This housing joins two driven joints of a hanging welding robot. Axis 1 is vertical. Axis 2 is horizontal, 250 mm out from it and 414 mm beyond joint 1's output face. Joint 2's output face lies 160 mm to the side of axis 1.

Both joints use the same parts, measured from the output face toward the housing:
- reducer flange seat at 44 mm, spigot 205 mm, ten M10 on a 228 mm circle
- lip seal 72 x 90 x 10 at 99 mm
- motor face at 124 mm, pilot 110 mm, four M8 on a 145 mm circle
- gear wheel 204 mm across, at 80 to 96 mm; pinion 56 mm across, with its screw's head at 71 mm

Each motor's centre is 126 mm from its joint's axis, at any angle you like. The gears run in oil. Cables pass from one joint's 64 mm bore to the other's. Their clamp has an M8 stud, 66 mm from axis 1 toward axis 2. A cover ring round joint 1's reducer takes four M5 on a 276 mm circle, and a reference plate under joint 2 takes two M6, 44 mm apart. A gauge with 5 mm pins sets both axes to zero.

Either drive can peak at 2,900 N·m. The joints above carry the housing's weight, and there is spatter about. 100 a year.

The shape is two gear chambers at right angles with a cable room between them, which calls for a cored casting. I choose A356, sand-cast on its side and hardened to T6. The joints above carry the weight, and aluminium has about a third of iron's density. At 100 a year a pattern pays and a die would not.

Walls are 10 mm, with 1.5° of draft. Two shallow recesses in the side toward joint 2's output face leave only 5 and 6 mm. That is about the least that a sand mould fills well, so the foundry must check the wall there. A 308 mm disc surrounds joint 1 and a 306 mm barrel surrounds joint 2, which leaves metal round the reducers' bolt rings. It is about 50 mm thick, five times the wall, so the foundry must feed and chill it, or the threads and the oil chambers come out porous.

Motor 1 stands in a tail behind its axis, opposite the arm. Motor 2 leans back toward axis 1, which brings its centre from 250 to 169 mm out. It sits in a side window, and its seat is milled through that window.

Without covers, spatter would reach the cables. The window leaves about 140 by 180 mm open beside motor 2, and the tail is open for 43 mm in front of motor 1, with a slot over 50 mm wide running on from there. So the 10 mm wall has M5 threads for a cover at each opening: five round the window, and two in each side of the tail. The slot stops 17 mm short of the raised block near joint 2, which leaves wall for the cover to lap.

I ask the sheet-metal designer for both covers, in 1.5 mm sheet steel, cut to clear the motor and its plug by 2 mm, and held by M5 x 10 screws. The window's cover is flat, about 350 by 225 mm. The tail's is about 360 by 240 mm and curved to the tail, with its rear edge turned down and four tabs bent down to the threads.

The M10 threads are 25 mm deep, 2.5 diameters, because cast aluminium is soft. Spigot, seal and motor seats are bored after casting, as they set the gear centres. A plugged drain sits at the lowest point of joint 2.

The model, in build123d:

```python
"""Shoulder. The origin is on axis 1 at the robot's mounting face, 506 mm above joint 1's output face.
Z runs down on the hung robot, X toward axis 2, and Y toward joint 2's output face."""

import math
from collections import namedtuple
from functools import cache
from build123d import *

MOUNT_Z = 3345  # mounting face above the floor
LINK = 550  # axis 7 to axis 1
OFFSET_2, HEIGHT_2 = 250, 920  # axis 2 from axis 1, and from the mounting face
UPPER_ARM = 630
POSE = {7: -109.5, 1: -40, 2: 101.5, 3: -161, 4: 56, 5: -89, 6: 27}
BASE_AT = Pos(0, 0, MOUNT_Z) * Rot(180, 0, 0)
LINK_AT = BASE_AT * Rot(0, 0, POSE[7])
SHOULDER_AT = LINK_AT * Pos(LINK, 0, 0) * Rot(0, 0, POSE[1])
ARM_AT = SHOULDER_AT * Pos(OFFSET_2, 0, HEIGHT_2) * Rot(0, POSE[2] - 90, 0)
ELBOW_AT = ARM_AT * Pos(UPPER_ARM, 0, 0) * Rot(0, POSE[3] + 90, 0)


def polar(radius, degrees, about=(0, 0)):
    return (about[0] + radius * math.cos(math.radians(degrees)), about[1] + radius * math.sin(math.radians(degrees)))


def circle_of(count, pcd, start=0, about=(0, 0)):
    return [polar(pcd / 2, start + 360 * k / count, about) for k in range(count)]


def corners(*points):
    """The circles (u, v, r) that round the corners (u, v, r) of a counter-clockwise polygon; r is negative in a hollow corner."""
    circles = []
    for before, here, after in zip(points[-1:] + points[:-1], points, points[1:] + points[:1]):
        a, b = (Vector(before[:2]) - Vector(here[:2])).normalized(), (Vector(after[:2]) - Vector(here[:2])).normalized()
        radius = here[2] if len(here) > 2 else 0
        centre = Vector(here[:2]) + (a + b).normalized() * radius / math.sin(math.radians(a.get_angle(b)) / 2)
        circles.append((centre.X, centre.Y, math.copysign(radius, b.cross(a).Z)))
    return circles


def belt(circles, inset=0):
    """The face inside a belt that is laid counter-clockwise round circles (u, v, r), and hollow round those with a negative r."""
    circles = [(Vector(u, v), r - inset) for u, v, r in circles]
    spans = []
    for (a, ra), (b, rb) in zip(circles, circles[1:] + circles[:1]):
        out = (b - a).normalized().rotate(Axis.Z, -math.degrees(math.acos((ra - rb) / (b - a).length)))
        spans.append((a + out * ra, b + out * rb, out.rotate(Axis.Z, 90)))
    edges = []
    for (start, end, way), (following, _, _) in zip(spans, spans[1:] + spans[:1]):
        if (end - start).length > 1e-6:
            edges.append(Edge.make_line(start, end))
        if (following - end).length > 1e-6:
            edges.append(Edge.make_tangent_arc(end, way, following))
    return Face(Wire(edges))


def outline(*points):
    return belt(corners(*points))


def oblong(u0, u1, v0, v1, r=0):
    return corners((u0, v0, r), (u1, v0, r), (u1, v1, r), (u0, v1, r))


def facing(axis, at, centre=(0, 0)):
    """A plane at that coordinate which looks along "+X", "-Y" and so on. Its u is X, or Y on a plane across X."""
    way, k = (1 if axis[0] == "+" else -1), "XYZ".index(axis[1])
    origin = (*centre[:k], at, *centre[k:])
    return Plane(origin, x_dir=(0, 1, 0) if k == 0 else (1, 0, 0), z_dir=[way * (i == k) for i in range(3)])


def prism(face, plane, low, high):
    return Solid.extrude(plane.offset(low) * face, plane.z_dir * (high - low))


def rod(d, low, high, plane=Plane.XY, at=(0, 0)):
    return Solid.make_cylinder(d / 2, high - low, Plane(plane.from_local_coords((*at, low)), plane.x_dir, plane.z_dir))


def block(x0, x1, y0, y1, z0, z1):
    return Solid.make_box(x1 - x0, y1 - y0, z1 - z0, Plane((x0, y0, z0)))


def turned(profile, plane=Plane.XY):
    """The solid of revolution of a counter-clockwise profile of (radius, height) or (radius, height, corner radius)."""
    return plane.location * Solid.revolve(Plane.XZ * outline(*profile), 360, Axis.Z)


def slab(circles, y0, y1, parting=0, inset=0, edge=(0, 0)):
    """A side outline (x, z), drawn from the parting to y0 and y1 with draft; edge: the radii round the two end faces."""
    face = Plane.XZ.offset(-parting) * belt(circles, inset)
    near, far = (Solid.extrude_taper(face, (0, -depth, 0), DRAFT) for depth in (parting - y0, y1 - parting))
    solid = near.fuse(far.mirror(Plane.XZ.offset(-parting)))
    for end, radius in zip((0, -1), edge):
        if radius:
            solid = solid.fillet(radius, solid.faces().sort_by(Axis.Y)[end].edges())
    return solid


def boss(d, y0, y1, centre=(0, 0)):
    """A round boss along Y that narrows from y0 to y1 by the draft."""
    return Solid.make_cone(d / 2, d / 2 - abs(y1 - y0) * math.tan(math.radians(DRAFT)), abs(y1 - y0), facing("+Y" if y1 > y0 else "-Y", y0, centre))


def scoop(mouth, floor, y_mouth, y_floor):
    """A recess in a side face, between two outlines (x, z) of as many circles."""
    return Solid.make_loft([(Plane.XZ.offset(-y) * belt(circles)).outer_wire() for circles, y in ((mouth, y_mouth), (floor, y_floor))], ruled=True)


def pad(circles, plane, low, high):
    return prism(belt(circles), plane, low, high)


def reversed_plane(plane):
    return Plane(plane.origin, plane.x_dir, -plane.z_dir)


Seat = namedtuple("Seat", "name plane d top floor cored fit spots", defaults=(0, False, ((0, 0),)))  # a round recess or facing; a fit has a lead-in
Flat = namedtuple("Flat", "name plane circles top floor")  # a recess or facing inside a belt
Holes = namedtuple("Holes", "name plane spots d top floor kind fine", defaults=("drill", 0))  # drill, ream, tap or tap through; fine: a pitch that isn't the coarse one
PITCH = {3: 0.5, 4: 0.7, 5: 0.8, 6: 1, 8: 1.25, 10: 1.5, 12: 1.75, 16: 2, 20: 2.5}
TAP_DRILL = {3: 2.5, 4: 3.3, 5: 4.2, 6: 5, 8: 6.8, 10: 8.5, 12: 10.2, 16: 14, 20: 17.5}
LEAD_IN = 0.8
RUN_OUT = 3  # pitches drilled past a blind thread
ZERO_D = 5  # the reamed holes that a setting gauge's pins enter, on both sides of each axis, when that axis is at zero


def pitch_of(holes):
    return holes.fine or PITCH[holes.d]


def tap_drill(holes):
    return holes.d - holes.fine if holes.fine else TAP_DRILL[holes.d]


def zero_hole(axis, plane, depth=6):
    return Holes(f"Axis {axis} zero hole", plane, [(0, 0)], ZERO_D, 1, -depth, "ream")


def removed(features):
    """The solids that these features take away."""
    solids = []
    for f in features:
        if isinstance(f, Flat):
            solids.append(pad(f.circles, f.plane, f.floor, f.top))
            continue
        for spot in f.spots:
            r, at = f.d / 2, Plane(f.plane.from_local_coords((*spot, 0)), f.plane.x_dir, f.plane.z_dir)
            if isinstance(f, Seat) and f.fit:
                solids.append(turned([(0, f.floor), (r, f.floor), (r, f.top - LEAD_IN), (r + LEAD_IN, f.top), (0, f.top)], at))
            elif isinstance(f, Holes) and f.kind == "tap":
                core, end = tap_drill(f) / 2, f.floor - RUN_OUT * pitch_of(f)
                solids.append(turned([(0, end), (core, end), (core, f.floor), (r, f.floor), (r, f.top), (0, f.top)], at))
            else:
                solids.append(rod(f.d, f.floor, f.top, at))
    return solids


def machine(features):
    """Cuts the features from the part that is being built."""
    for group in ([f for f in features if not isinstance(f, Holes)], [f for f in features if isinstance(f, Holes)]):
        if group:
            add(removed(group), mode=Mode.SUBTRACT)


def blend(solid, radius):
    """Adds a solid to the casting that is being built, with a fillet where they meet."""
    add(solid)
    fillet(edges(Select.NEW), radius)


PLUG_LENGTH, PLUG_PITCH = 8, 1
CLAMP_STUD = 8
Motor = namedtuple("Motor", "frame length pilot pcd screw flange shaft key shoulder reach seat end_screw washer o_ring socket kg rating")
MOTOR_130 = Motor(130, 245, 110, 145, 8, 12, 19, (6, 2.8), 25, 25, 22, 8, (8.4, 24, 2), (116, 2), (165, -1, 28), 11, "3 kW 9.5 N m")
MOTOR_90 = Motor(90, 220, 80, 100, 6, 10, 14, (5, 2.3), 18, 21, 14, 6, (6.4, 18, 1.6), (82, 1.5), (150, -1, 22), 4.6, "1.5 kW 4.8 N m")
PILOT_DEPTH = 3


def motor_spots(motor):
    return circle_of(4, motor.pcd, 45)


Gearing = namedtuple("Gearing", "out case hub flange spigot length shaft sleeve seal o_ring module teeth rim web chamber motor_z motor wall dowel ports ratio kg name")
LARGE = Gearing((190, 8, 12, 150), (250, 10, 10, 228), (116, 6, 5, 104), (14, 44), 205, 72, 86, (64, 72), (90, 10), (200, 3), 2, 100, (80, 96), 8, 99, 124, MOTOR_130, 22, 10, (10, (36, 62)), 36.75, 19.5, "hollow cycloidal reducer 36.75:1, 1176 N m, with main bearings for a tilting moment of 3920 N m (7840 N m momentary)")
MEDIUM = Gearing((120, 8, 8, 92), (172, 12, 6, 158), (72, 6, 4, 60), (10, 32), 142, 56, 46, (29, 35), (47, 7), (138, 2.5), 1.5, 63, (68, 80), 6, 83, 102, MOTOR_90, 14, 6, (8, (0, 46)), 37, 8.5, "hollow cycloidal reducer 37:1, 420 N m, with main bearings")
OUTPUT_PILOT = 3  # how far the output flange enters its link
OIL_WAY = 6
Joint = namedtuple("Joint", "axis gearing pinion housing case link out")
AXIS_1_Z = 506
AXIS_2_Y = 160
AXIS_3_Y = 150
LEAN_2, LEAN_3 = 230, 150  # where motors 2 and 3 lie from their axes
J1 = Joint(1, LARGE, 26, SHOULDER_AT, Plane((0, 0, AXIS_1_Z), (-1, 0, 0), (0, 0, 1)), LINK_AT, facing("+Z", AXIS_1_Z, (LINK, 0)))
J2 = Joint(2, LARGE, 26, SHOULDER_AT, facing("-Y", AXIS_2_Y, (OFFSET_2, HEIGHT_2)).rotated((0, -LEAN_2, 0)), ARM_AT, facing("-Y", AXIS_2_Y))
J3 = Joint(3, MEDIUM, 21, ELBOW_AT, facing("-Y", AXIS_3_Y).rotated((0, -LEAN_3, 0)), ARM_AT, Plane((UPPER_ARM, AXIS_3_Y, 0), (-1, 0, 0), (0, -1, 0)))


def bolt_ring(flange):
    _, count, _, pcd = flange
    return circle_of(count, pcd, 180 / count)


def centre_distance(j):
    return j.gearing.module * (j.gearing.teeth + j.pinion) / 2


STOCK = 3  # on machined faces of castings


def motor_plane(j):
    return Plane(j.case.from_local_coords((centre_distance(j), 0, j.gearing.motor_z)), j.case.x_dir, j.case.z_dir)


def gear_block(j, radius, low):
    """The metal round a joint's gear chamber, up to the motor's face with its stock."""
    g, h, at = j.gearing, j.gearing.motor.frame / 2 + 4, centre_distance(j)
    return [rod(2 * radius, low, g.motor_z + STOCK, j.case), pad(oblong(0, at + h, -h, h, 12), j.case, low, g.motor_z + STOCK)]


def pinion_pocket(j):
    """Its diameter, its depth under the motor's face, and the diameter to which it is cored."""
    g, motor = j.gearing, j.gearing.motor
    d = g.module * (j.pinion + 2) + 3
    return d, motor.reach + motor.seat + motor.washer[2] + motor.end_screw + 2, (d - 2 * STOCK) * (g is LARGE)


def chamber_core(j, low):
    """The cored room for a joint's reducer, gears and sleeve."""
    g, bore, (_, depth, cored) = j.gearing, j.gearing.spigot / 2 - STOCK, pinion_pocket(j)
    core = turned([(0, low), (bore, low), (bore, g.chamber - STOCK, 4), (g.sleeve[1] / 2 - 1, g.chamber - STOCK), (g.sleeve[1] / 2 - 1, g.motor_z + 2 * STOCK), (0, g.motor_z + 2 * STOCK)], j.case)
    return core + pad([(-16, 0, cored / 2 - 6), (0, 0, cored / 2)], motor_plane(j), STOCK - depth, 2 * STOCK) if cored else core


def case_threads(j):
    g = j.gearing
    return Holes(f"Axis {j.axis} case threads", reversed_plane(j.case), bolt_ring(g.case), g.case[2], -g.flange[1], -g.flange[1] - max(2.5 * g.case[2], 14), "tap")


def motor_threads(j):
    motor = j.gearing.motor
    return Holes(f"Motor {j.axis} threads", motor_plane(j), motor_spots(motor), motor.screw, 0, -1.75 * motor.screw - 1.5, "tap")


def plugged_port(name, plane, spots, thread, top, floor):
    """The blind thread for a taper plug, and the narrower way on to the oil."""
    seat = top - PLUG_LENGTH - 2
    return [Holes(f"{name} thread", plane, spots, thread, top, seat, "tap", PLUG_PITCH), Holes(f"{name} way", plane, spots, min(OIL_WAY, thread - 3), seat - RUN_OUT * PLUG_PITCH, floor)]


def plug_hole(plane, wall=0):
    """The thread for one of the plugs on the castings' outsides: through that wall, or blind."""
    return Holes("Plug thread", plane, [(0, 0)], 10, 1, -(wall + 1 if wall else PLUG_LENGTH + 2), "tap through" if wall else "tap", PLUG_PITCH)


def on_rim(radius, angle, z, about=(0, 0)):
    return Plane((*polar(radius, angle, about), z), z_dir=(*polar(1, angle), 0))


def oil_ports(j):
    """On the hung robot these lie in the floor of joint 1's chamber, to drain and fill it.
    Joint 2 is filled to its upper port, which leaves a tenth of the chamber or more to air."""
    g = j.gearing
    thread, (u, v) = g.ports
    return plugged_port(f"Axis {j.axis} oil", j.case, [(u, -v), (u, v)], thread, g.motor_z + STOCK, g.chamber - 1)


def housing_features(j, face_d, face_top, cored=0):
    """Seats and threads for a joint's reducer, seal and motor."""
    g, below, above = j.gearing, reversed_plane(j.case), motor_plane(j)
    h, (pocket, depth, pocket_core) = g.motor.frame / 2 + 7, pinion_pocket(j)
    if j in (J2, J3):  # these lie deep behind a window, and are face-milled from the pilot outward
        motor_face = [Seat(f"Motor {j.axis} entry", above, g.motor.pilot, STOCK + 1, 0, pocket_core), Seat(f"Motor {j.axis} face", above, round(1.35 * g.motor.frame + 3), STOCK + 1, 0, g.motor.pilot)]
    else:
        motor_face = [Flat(f"Motor {j.axis} face", above, oblong(-h - 6, h - 5, 5 - h, h - 5, 11), STOCK + 1, 0)]
    return [
        Seat(f"Axis {j.axis} case face", below, face_d, -face_top, -g.flange[1], cored or g.spigot - 2 * STOCK),
        Seat(f"Axis {j.axis} spigot bore", below, g.spigot, -g.flange[1], -g.length - 2, g.spigot - 2 * STOCK, True),
        Seat(f"Axis {j.axis} gear chamber", below, g.spigot, -g.length - 2, -g.chamber, g.sleeve[1] - 2),
        Seat(f"Axis {j.axis} seal seat", below, g.seal[0], -g.chamber, -g.chamber - g.seal[1], g.sleeve[1] - 2, True),
        Seat(f"Axis {j.axis} sleeve hole", below, g.sleeve[1] + 2, -g.chamber - g.seal[1], -g.motor_z - STOCK - 1, g.sleeve[1] - 2),
        case_threads(j),
        *motor_face,
        Seat(f"Motor {j.axis} pilot", above, g.motor.pilot, 0, -PILOT_DEPTH, pocket_core, True),
        Seat(f"Pinion {j.axis} pocket", above, pocket, -PILOT_DEPTH, -depth),
        motor_threads(j),
        *oil_ports(j),
    ]


DRAFT = 1.5
SHOULDER_WALL = 10
SHOULDER_Y = (-125, 110)
BARREL_R, DISC_R = 153, 154
AXIS_2 = (OFFSET_2, HEIGHT_2)
SHOULDER_SIDE = [(-186, 642, 36), (95, 650, 44), (*AXIS_2, BARREL_R), (-190, 1050, -280), (-186, 726, 36)]
MOTOR_2 = polar(centre_distance(J2), LEAN_2, AXIS_2)
RING_Z = (AXIS_1_Z + OUTPUT_PILOT + 2, AXIS_1_Z + LARGE.flange[1])
RING_SCREWS = Holes("Ring threads", facing("-Z", RING_Z[1]), circle_of(4, 276, 45), 5, 0, -12, "tap")
TOP_FACE = facing("+Z", HEIGHT_2 + BARREL_R - 6, (OFFSET_2, -15))
TOP_SCREWS = Holes("Reference plate threads", TOP_FACE, [(0, -22), (0, 22)], 6, 0, -9, "tap through")
PATTERN_AT, PATTERN_PAD = (-45, 712), 58  # threads for a valve or sensor bracket on both sides; the radius of the pad that the recesses leave round them
BOSS_ANGLE, BOSS_R = 61, 158  # the plugged boss beside the reference plate
DRAIN_FACE = Plane((*polar(126, 72), 613.2), (*polar(1, 162), 0), (*polar(52, 72), 58))
DRAIN = plugged_port("Drain", DRAIN_FACE, [(0, 0)], 10, 0, -46)
DRAIN_2_FACE = facing("+Z", HEIGHT_2 + BARREL_R - 2, (OFFSET_2, AXIS_2_Y - (LARGE.length + LARGE.chamber) / 2))  # the lowest point of axis 2's gear chamber on the hung robot
DRAIN_2 = plugged_port("Axis 2 drain", DRAIN_2_FACE, [(0, 0)], 10, 0, LARGE.spigot / 2 - BARREL_R + 1)
SHOULDER_DRAINS = [feature for thread, way in (DRAIN, DRAIN_2) for feature in (thread._replace(top=1), way)]
SHOULDER_CLAMP = Holes("Cable clamp thread", facing("+Z", AXIS_1_Z + LARGE.motor_z + STOCK, (66, 0)), [(0, 0)], 8, 0, -CLAMP_STUD - 2, "tap")
SHOULDER_ZEROS = [zero_hole(1, facing("+X", DISC_R, (0, RING_Z[1] + 12))), zero_hole(2, facing("+X", OFFSET_2 + 143.5, (124, HEIGHT_2)))]
NOTCH_X, NOTCH_Z = 5, 574  # in the rim of the disc
# Sheet covers over the openings at both motors keep spatter off the cables. Their threads lie where the side faces are flat and the wall is whole.
WINDOW_SCREWS = Holes("Window cover threads", facing("-Y", SHOULDER_Y[0]), [*(polar(111, LEAN_2 + turn, MOTOR_2) for turn in (-35, 35)), *(polar(104, LEAN_2 + turn, AXIS_2) for turn in (90, 180, 270))],
                      5, 1, -SHOULDER_WALL - 1, "tap through")
TAIL_SCREWS = [Holes("Tail cover thread", facing(side, y, spot), [(0, 0)], 5, 1, -SHOULDER_WALL - 1, "tap through") for side, y in zip(("-Y", "+Y"), SHOULDER_Y) for spot in ((-150, 730), (32, 820))]
SHOULDER_PLUGS = [plug_hole(Plane(Plane.XZ.location * on_rim(BOSS_R - 1.5, BOSS_ANGLE, 32, AXIS_2).location), SHOULDER_WALL + BOSS_R - BARREL_R), plug_hole(facing("+Z", NOTCH_Z - 1, (NOTCH_X, -142)))]
SHOULDER_FEATURES = [
    *housing_features(J1, 2 * DISC_R + 10, LARGE.flange[1] - STOCK - 2),
    RING_SCREWS,
    Seat("Barrel face", facing("+Y", 135, AXIS_2), 2 * BARREL_R, STOCK + 1, 0, 199),
    *housing_features(J2, LARGE.case[0] + 2, AXIS_2_Y - 135),
    Flat("Reference face", TOP_FACE, oblong(-46, 46, -62, 62, 11), 8, 0),
    TOP_SCREWS,
    Holes("Spare thread", facing("-Y", SHOULDER_Y[0], polar(114, -12, AXIS_2)), [(0, 0)], 8, 1, -SHOULDER_WALL - 1, "tap through"),
    Holes("Spare thread", facing("+Y", SHOULDER_Y[1], (3, 797)), [(0, 0)], 6, 1, -SHOULDER_WALL - 1, "tap through"),
    *[Holes("Bracket threads", facing(side, y, PATTERN_AT), [(0, 0), *circle_of(8, 76)], 5, 1, -SHOULDER_WALL - 1, "tap through") for side, y in zip(("-Y", "+Y"), SHOULDER_Y)],
]


def shoulder_body(inset=0):
    return slab(SHOULDER_SIDE, SHOULDER_Y[0] + inset, SHOULDER_Y[1] - inset, inset=inset, edge=(28 - inset, 22 - inset))


def along_pad(radius, start, end, corner=5):
    """The side of a recess that follows the pad clockwise between two angles."""
    first, last = ((*polar(radius + corner + 0.5, angle, PATTERN_AT), corner) for angle in (start, end))
    return [first, (*PATTERN_AT, -radius), last]


@cache
def shoulder_skin():
    side, low = SHOULDER_Y[1], RING_Z[1] - STOCK
    with BuildPart() as skin:
        add(shoulder_body())
        blend(turned([(0, low), (DISC_R, low), (DISC_R, 588, 10), (96, 640), (0, 640)]), 8)
        blend(slab(corners((-172, 558, 12), (-100, 558, 6), (-100, 630, 6), (-190, 630, 6)), -46, 46, edge=(4, 4)), 3)
        blend(boss(290, 60, 135 + STOCK, AXIS_2), 4)
        add(scoop([(190, 712, 14), (196, 728, 14), (88, 826, 14), *along_pad(PATTERN_PAD, 52, -24)],
                  [(176, 721, 8), (179, 728, 8), (88, 808, 8), *along_pad(PATTERN_PAD + 14, 40, -9)], side + 1, side - 5), mode=Mode.SUBTRACT)
        add(scoop([(-218, 692, 14), (-218, 676, 14), *along_pad(PATTERN_PAD, 212, 168)],
                  [(-222, 688, 8), (-222, 680, 8), *along_pad(PATTERN_PAD + 10, 203, 177)], side + 1, side - 4), mode=Mode.SUBTRACT)
        add(slab(corners(*[(*polar(r, BOSS_ANGLE + way * half, AXIS_2), 4) for r, half, way in ((BARREL_R - 9, 7, -1), (BOSS_R, 5, -1), (BOSS_R, 5, 1), (BARREL_R - 9, 7, 1))]), -48, 6, edge=(2, 2)))
        add(slab(oblong(70, 115, 940, 985, 8), -30, 30, edge=(4, 4)))
        add(scoop(*(oblong(NOTCH_X - half, NOTCH_X + half, NOTCH_Z - drop, 630, 5) for half, drop in ((19, 1.2), (14, 0))), -DISC_R - 2, SHOULDER_Y[0] - 3), mode=Mode.SUBTRACT)
    return skin.part


@cache
def shoulder_room():
    """The inside of the shoulder, open at both axes and at both motors."""
    floor, wall = AXIS_1_Z + LARGE.motor_z + STOCK, AXIS_2_Y - LARGE.motor_z - STOCK
    with BuildPart() as room:
        add(shoulder_body(SHOULDER_WALL))
        add([block(-250, 200, -150, 150, 590, floor), rod(2 * BARREL_R + 20, -150, -wall, Plane.XZ, AXIS_2), *gear_block(J2, 100, 0)], mode=Mode.SUBTRACT)
        add(pad(oblong(-24, 24, -38, 60, 10), TOP_FACE, TOP_SCREWS.floor, 4), mode=Mode.SUBTRACT)
        add(pad(oblong(-210, -18, -90, 85, 16), Plane.XY, 690, 900))
        add(pad([(-40, -6, 30), (40, -6, 26)], Plane.XY, 760, 990))  # it ends short of the raised block, so that the tail's cover can lap it
        add(prism(belt([(*MOTOR_2, 99), (*polar(8, LEAN_2, AXIS_2), 90)]), Plane.XZ, 60, 170))
        add([chamber_core(J1, 0), chamber_core(J2, -20)])
    return room.part


with BuildPart() as shoulder:
    add(shoulder_skin())
    add(shoulder_room(), mode=Mode.SUBTRACT)
    machine([*SHOULDER_FEATURES, *SHOULDER_DRAINS, SHOULDER_CLAMP, *SHOULDER_ZEROS, *SHOULDER_PLUGS, WINDOW_SCREWS, *TAIL_SCREWS])

result = shoulder.part
```
